Design the top sheet of a removable hood that covers one lobe of a ceiling-hung robot. Datum: the robot's axis and its shoulder plane; x along the lobe, y across, z up.

- It rests on a flat deck at z 203 that ends at x 335. M5 threads in the deck lie at (222, ±146) and (312, ±110).
- A lower cover ends at z 62 with an upright front face at x 530. The hood must continue that face and leave a 1 mm seam.
- Two rolled side sheets are welded to its edges. Their inner faces have a radius of 842, centred at x 564, y ±977.
- A fixed drum of radius 160 stands round the robot's axis.
- Slots beside the lobe must stay open up to 37 mm from lines at ±60° through the axis.
- Wiped down; removed often; 300 a year; no press dies.

Without dies the sheet may curve in one direction only, so top, brow and front are one strip, laser cut from 2 mm 5052-H32, then rolled and bent across its width. This alloy bends and welds well.

The top lies flat on the deck, with its upper face at z 205. It stays flat to x 336, just past the deck's end. There a 60 mm radius leads into a slope of atan(88/180) = 26°, and a tight bend of 4 mm outside radius turns it down into the front face at x 530. This ends at z 63, 1 mm above the lower cover.

The long edges follow the side sheets' inner faces with a gap of 0.13 mm for the weld. The inner end is cut to a radius of 162, which clears the drum by 2 mm.

Four holes of 6.6 mm take the M5 screws. The extra play lets the hood line up with the cover below and not with its threads.

The part in build123d (millimetres):

```python
"""Hood top."""

import math
from build123d import *

LOBE_TURN = 60  # from the lobe's middle line to that of each slot beside it
CLEAR = {3: 3.4, 4: 4.5, 5: 5.5, 6: 6.6, 16: 17.5}
SHEET = 2
BEND_R = 2
WELD_GAP = 0.13
WAIST_R = 288  # from the centre to the hollow of each side
SIDE_R = 840
SLOT = 74
WELL_R = 145
NOSE_X = 530
BROW_X = 350
BROW_R = 60
CHIN_R = 130
BOTTOM_Z = -95
SEAM_Z = 62
SEAM_GAP = 1
NOSE_Z = 117
TOP_Z = 205
HOOD_SCREWS = ((222, -146), (222, 146), (312, -110), (312, 110))
SHROUD_R = 160
DOWN = (Align.CENTER, Align.CENTER, Align.MAX)


def circle_points(diameter, count, start=0.0):
    """The places of a bolt circle."""
    turns = [math.radians(start + 360 * k / count) for k in range(count)]
    return [(diameter / 2 * math.cos(t), diameter / 2 * math.sin(t)) for t in turns]


def hole(diameter, depth):
    """A flat-ended hole down from each current location."""
    Cylinder(diameter / 2, depth, align=DOWN, mode=Mode.SUBTRACT)


def nearest(sketch, x, y):
    return sketch.vertices().sort_by_distance((x, y, 0))[0]


SIDE_CENTRE = circle_points(2 * (WAIST_R + SIDE_R), 1, LOBE_TURN)[0]


def lobe_plan(inset=0.0, slot=None, well=WELL_R, corner=0.0):
    """A lobe from above, between two slots and two hollow sides, drawn in by inset."""
    apex = (SLOT / 2 + (inset if slot is None else slot)) / math.sin(math.radians(LOBE_TURN))
    wide = circle_points(2 * NOSE_X, 1, LOBE_TURN)[0]
    with BuildSketch() as plan:
        Polygon((apex, 0), (apex + wide[0], -wide[1]), (NOSE_X + 20, -wide[1]), (NOSE_X + 20, wide[1]), (apex + wide[0], wide[1]), align=None)
        with Locations(SIDE_CENTRE, (SIDE_CENTRE[0], -SIDE_CENTRE[1])):
            Circle(SIDE_R + inset, mode=Mode.SUBTRACT)
        if corner:
            across = plan.vertices().sort_by(Axis.Y)
            fillet([across[0], across[-1]], corner)
        if well:
            Circle(well, mode=Mode.SUBTRACT)
    return plan.sketch


def lobe_profile(inset=0.0):
    """A lobe from the side: flat top, sloping brow, upright nose and a chin that rolls into the underside."""
    slope = math.atan2(TOP_Z - NOSE_Z, NOSE_X - BROW_X)
    chin = (NOSE_X - inset, BOTTOM_Z + inset)
    nose = (NOSE_X - inset, NOSE_Z - inset * math.tan(math.pi / 4 - slope / 2))
    brow = (BROW_X - inset * math.tan(slope / 2), TOP_Z - inset)
    with BuildSketch(Plane.XZ) as profile:
        Polygon((0, chin[1]), chin, nose, brow, (0, brow[1]), align=None)
        for corner, radius in ((chin, CHIN_R), (nose, BEND_R + SHEET), (brow, BROW_R)):
            fillet(nearest(profile, *corner), radius - inset)
    return profile.sketch


with BuildPart() as top:
    extrude(lobe_profile() - lobe_profile(SHEET), amount=WAIST_R, both=True)
    extrude(lobe_plan(SHEET + WELD_GAP, slot=0, well=SHROUD_R + 2), amount=TOP_Z + 1, mode=Mode.INTERSECT)
    split(bisect_by=Plane.XY.offset(SEAM_Z + SEAM_GAP))
    with Locations(*[(x, y, TOP_Z) for x, y in HOOD_SCREWS]):
        hole(CLEAR[6], SHEET)

result = top.part
```
